Needed: the thermal element of a 50 A breaker pole, 1,500,000 a year. It carries the pole's current and must release a latch at a steady 64 A or so.

Distances run from the axis of an M3 adjusting screw toward the free end; the mid-plane is the pole's.
- A steel support, 7 mm wide, is spot welded to the inner face from -2.5 to 2.5 mm. The screw bears on the outer face.
- The latch's hook lies outside the free end, about 29 mm from the screw. The end must bow outward by 2.5 to 2.7 mm, measured free, to release it.
- The supply braid leaves the outer face at 1.5 mm.
- A second braid has a tab 7 mm wide, welded on the outer face from 23.5 to 28.5 mm and centred 2.6 mm to one side of the mid-plane. It must lie wholly on metal.
- The side walls are 7.5 mm from the mid-plane.
- Loss in this part at 50 A: no more than 3 W.

The strip has to heat itself enough to bow 2.6 mm, yet stay under 3 W at 50 A. I take thermostatic bimetal of 0.25 Ω mm²/m, 0.8 mm thick and 7 mm wide. Over the 22 mm between the braids that is 0.98 mΩ, or 2.5 W.

The free length past the support is 30.4 mm. With a specific deflection of 14e-6 per kelvin the tip moves 14e-6 x 30.4² / 0.8 = 0.016 mm per kelvin, so release comes at a rise of about 160 K. A thicker strip would lose on both counts, with less heat and less movement. The side of high expansion faces inward, so the tip bows out toward the hook.

It is a flat stamping 35.4 mm long. The only departure from a plain strip is a lobe, 5.4 mm long, that reaches 6.3 mm from the mid-plane under the offset braid tab. Corners are rounded by 0.5 mm, which on a lobe no larger than the tab would leave the tab's two outer corners 0.2 mm off the metal. So the lobe extends 0.2 mm past the tab at each end and at its outer edge, and 1.2 mm remains to the side wall. The exact trip current is set with the screw.

The part in CadQuery (millimetres):

```python
"""Bimetal. The origin is at the free end, on the mid-plane and the inner face; +z points outward.

The adjusting screw's axis is at x = 32.9. The constants ending in _X count from that axis, negative toward the free end.
"""

import cadquery as cq

STRIP_W = 7
BIMETAL_T = 0.8
BIMETAL_X = -32.9
TAIL_X = 2.5
WELD_L = 5
WELD_W = 7
LOOP_X = -27.5
LOOP_Z = -2.6
PAD_RIM = 0.2  # keeps the tab's corners on metal, inside the lobe's rounded ones
PAD_X = LOOP_X - 1 - PAD_RIM, LOOP_X - 1 + WELD_L + PAD_RIM  # the bimetal is widened under the second braid's tab
PAD_Z = LOOP_Z - WELD_W / 2 - PAD_RIM
BIMETAL = [(x - BIMETAL_X, z) for x, z in [
    (BIMETAL_X, STRIP_W / 2), (BIMETAL_X, -STRIP_W / 2), (PAD_X[0], -STRIP_W / 2), (PAD_X[0], PAD_Z),
    (PAD_X[1], PAD_Z), (PAD_X[1], -STRIP_W / 2), (TAIL_X, -STRIP_W / 2), (TAIL_X, STRIP_W / 2)]]

result = (
    cq.Workplane("XY")
    .polyline(BIMETAL)
    .close()
    .extrude(BIMETAL_T)
    .edges("|Z")
    .fillet(0.5)
)
```
